It carries a servo on top of a robot's elbow reducer and closes the grease room. Heights are from the reducer's flange face.

- Reducer: flange 190 mm. Spigot 160, 11 high, with an O-ring 155 × 3 at height 7. Moving parts rise to 10 within 126 diameter. Sixteen M8 × 70 screws on a 175 circle pass this part and the 24 mm flange into threads below.
- Servo: body and flange 130 mm square, one side facing the grease nipple, spigot 110 × 5, four M8 × 25 screws on a 145 circle through a 12 mm flange, shaft 50 long. Its end must lie at -8.
- The input gear's 40 mm hub ends at 35.5. A 40 × 62 × 7 seal runs on it.
- Grease must be refillable from above.
- Housing bore: 225.
- 60 a year.

The shaft's end fixes the height: 50 - 8 = 42 mm. Everything else is concentric, so I turn it from C45, from both sides, at 200 mm diameter. It is blackened.

From below, a 160 mm bore 15 deep fits the spigot. A 20° cone, 3 long, opens its mouth to 162.2, wider than the free O-ring's 161, so the ring is led in and not cut. A 130 mm room, 20 deep, clears the moving parts. From above come the 110 mm seat, 6 deep, and the seal's 62 mm pocket. An 8 mm web with a 50 mm hole stays between.

The sixteen screw heads are sunk 8.5 mm. That leaves 70 - 33.5 - 24 = 12.5 mm of thread below. The motor's threads are blind, 16 deep, so grease cannot creep out. An M6 nipple hole at 74 mm radius opens into the gap above the spigot.

The part in CadQuery (millimetres):

```python
"""Motor adapter."""

import math
import cadquery as cq

PITCH = {3: 0.5, 4: 0.7, 5: 0.8, 6: 1, 8: 1.25, 10: 1.5, 12: 1.75, 16: 2}
CLEAR = {3: 3.4, 4: 4.5, 5: 5.5, 6: 6.6, 8: 9, 10: 11, 12: 13.5, 16: 17.5}
COUNTERBORE = {6: 11, 8: 14, 12: 20}
LEAD_IN = 0.5
LARGE_SERVO = dict(frame=130, flange=12, spigot=110, pilot=5, circle=145, screw=8, shaft=22, shaft_l=50, body=145, cap=18, rotor=78, stack=46, journal=25, bearing=(52, 15), brake=36, plug=20)
CYCLO_SPIGOT = 160
CYCLO_CIRCLE = 175
CYCLO_BOLTS = 16
CYCLO_BACK = 11
ADAPTER_D, ADAPTER_H, ADAPTER_ROOM, ADAPTER_ROOM_H, ADAPTER_HOLE, ADAPTER_NIPPLE_X = 200, 42, 130, 20, 50, 74
SEAL_D = 62
SEAL_W = 7
O_RING_LEAD = 3
O_RING_LEAD_ANGLE = 20


def adapter_steps():
    """Diameter and depth of the bores from the reducer's side, and from the motor's side."""
    recess = LARGE_SERVO["pilot"] + 1
    return [(CYCLO_SPIGOT, CYCLO_BACK + 4), (ADAPTER_ROOM, ADAPTER_ROOM_H)], [(LARGE_SERVO["spigot"], recess), (SEAL_D, recess + SEAL_W + 1)]


ADAPTER_MOUTH = CYCLO_SPIGOT + 2 * O_RING_LEAD * math.tan(math.radians(O_RING_LEAD_ANGLE))

below, above = adapter_steps()
(spigot_d, spigot_h), (room_d, room_h) = below
pilot_r, pilot_z = above[0][0] / 2, ADAPTER_H - above[0][1]
seal_r, seal_z = above[1][0] / 2, ADAPTER_H - above[1][1]

# Half section: the rim, then the bores from the motor's side down to the reducer's side
profile = [
    (ADAPTER_MOUTH / 2, 0),
    (ADAPTER_D / 2 - 1, 0),
    (ADAPTER_D / 2, 1),
    (ADAPTER_D / 2, ADAPTER_H - 1),
    (ADAPTER_D / 2 - 1, ADAPTER_H),
    (pilot_r + LEAD_IN, ADAPTER_H),
    (pilot_r, ADAPTER_H - LEAD_IN),
    (pilot_r, pilot_z),
    (seal_r + LEAD_IN, pilot_z),
    (seal_r, pilot_z - LEAD_IN),
    (seal_r, seal_z),
    (ADAPTER_HOLE / 2, seal_z),
    (ADAPTER_HOLE / 2, room_h),
    (room_d / 2, room_h),
    (room_d / 2, spigot_h),
    (spigot_d / 2, spigot_h),
    (spigot_d / 2, O_RING_LEAD),
]

adapter = (
    cq.Workplane("XZ")
    .polyline(profile)
    .close()
    .revolve(360, (0, 0, 0), (0, 1, 0))
    .copyWorkplane(cq.Workplane("XY", origin=(0, 0, ADAPTER_H)))
    # Reducer bolts
    .polarArray(CYCLO_CIRCLE / 2, 180 / CYCLO_BOLTS, 360, CYCLO_BOLTS)
    .cboreHole(CLEAR[8], COUNTERBORE[8], 8.5)
    # Motor taps, with their core holes three pitches deeper
    .polarArray(LARGE_SERVO["circle"] / 2, 45, 360, 4)
    .cboreHole(8 - PITCH[8], 8, 16, 16 + 3 * PITCH[8])
    # Grease nipple
    .pushPoints([(ADAPTER_NIPPLE_X, 0)])
    .cboreHole(6 - PITCH[6], 6, 10)
)

result = adapter
```
